- Closes the rear part of a gantry carriage's outer side. It stays in place when the cover beside it comes off.
- Datum: middle of the rail's top; x outward, y forward, z up.
- Inner face against x = 188. The rear wall, 4 mm thick, has its outer face at y = -725. The deck's edge reaches x = 188 from y = -153 forward, at z = 45 to 57.
- The removable cover begins at y = -129 and, above this piece, at z = 136.
- A 60 x 10 mm towing arm passes out at y = -481.5, z = 35 to 45.
- A cable grommet for a 50 mm hole sits at y = -180, z = 100.
- The skirt should reach down to about z = -80.
- Sparks, dust and knocks; 20 a year.

This side carries the cable entry and lets the towing arm through, so it is fixed and service access is left to the neighbouring cover. It is welded to the rear wall and to the deck's edge.

A 2 mm sheet is enough because the arm's load goes into the deck. The long lower edge would be floppy and sharp, so a 20 mm lip is folded inward along it.

The sheet runs from y = -725 to -130 and up to z = 135, leaving 1 mm to the cover on both edges. At the rear it covers the end wall's edge, while the lip stops short of that wall.

The arm's slot is 64 x 14 mm, 2 mm clear all round. The grommet's hole is 50 mm. Both are laser-cut with the outline before the single fold. Powder coat follows the welding.

CAD program (CadQuery, mm):

```python
"""Left side. Stays on the carriage, with the cables and the chain's arm that pass through it"""

import math
import cadquery as cq

RAIL_LENGTH = 7500
GANTRY_Y = 2565
DECK_Z = 45
SKIN_T, FRAME_T = 2, 4
SKIRT_Z = -80
SKIRT_LIP = 170
LEFT_OUTER = 190
LEFT_ENDS = (-725, 355)
LEFT_SIDE_END, LEFT_SIDE_TOP = -130, 135  # where the fixed side ends and the cover begins
CHAIN_R = 150
CHAIN_LOOP = 8
CHAIN_PITCH = 2 * CHAIN_R * math.sin(math.pi / 2 / CHAIN_LOOP)
X_LINKS = (21, 39)
CHAIN_START = 380
CHAIN_SCREW = 30
CHAIN_ARM = (60, 10)
CHAIN_ARM_Y = GANTRY_Y - RAIL_LENGTH / 2 - CHAIN_START + (X_LINKS[1] - X_LINKS[0]) * CHAIN_PITCH + CHAIN_SCREW


def slab(xs, ys, zs):
    size = [b - a for a, b in (xs, ys, zs)]
    return cq.Workplane("XY").box(*size, centered=False).translate((xs[0], ys[0], zs[0]))


LEFT_FRAME = LEFT_OUTER - SKIN_T
LEFT_INSIDE = (LEFT_ENDS[0] + FRAME_T, LEFT_ENDS[1] - FRAME_T)
LEFT_INLET = (-180, 100)


def side_sheet(ys, top):
    """A length of the long carriage's outer side, with a lip turned in at the bottom."""
    bend = 2 * SKIN_T  # outer radius of the fold
    return (
        cq.Workplane("XZ", origin=(0, ys[1], 0))
        .moveTo(SKIRT_LIP, SKIRT_Z)
        .lineTo(LEFT_OUTER - bend, SKIRT_Z)
        .tangentArcPoint((LEFT_OUTER, SKIRT_Z + bend), relative=False)
        .lineTo(LEFT_OUTER, top)
        .lineTo(LEFT_FRAME, top)
        .lineTo(LEFT_FRAME, SKIRT_Z + bend)
        .tangentArcPoint((LEFT_OUTER - bend, SKIRT_Z + SKIN_T), relative=False)
        .lineTo(SKIRT_LIP, SKIRT_Z + SKIN_T)
        .close()
        .extrude(ys[1] - ys[0])
    )


side = side_sheet((LEFT_INSIDE[0] + 2, LEFT_SIDE_END), LEFT_SIDE_TOP)
side = side.union(
    slab((LEFT_FRAME, LEFT_OUTER), (LEFT_ENDS[0], LEFT_SIDE_END), (SKIRT_Z + 2 * SKIN_T + 1, LEFT_SIDE_TOP))
)

arm_opening = (
    cq.Workplane("YZ", origin=(LEFT_FRAME, 0, 0))
    .center(CHAIN_ARM_Y, DECK_Z - CHAIN_ARM[1] / 2)
    .rect(CHAIN_ARM[0] + 4, CHAIN_ARM[1] + 4)
    .extrude(SKIN_T)
)
inlet = cq.Workplane("YZ", origin=(LEFT_FRAME, *LEFT_INLET)).circle(50 / 2).extrude(SKIN_T)

result = side.cut(arm_opening).cut(inlet)
```
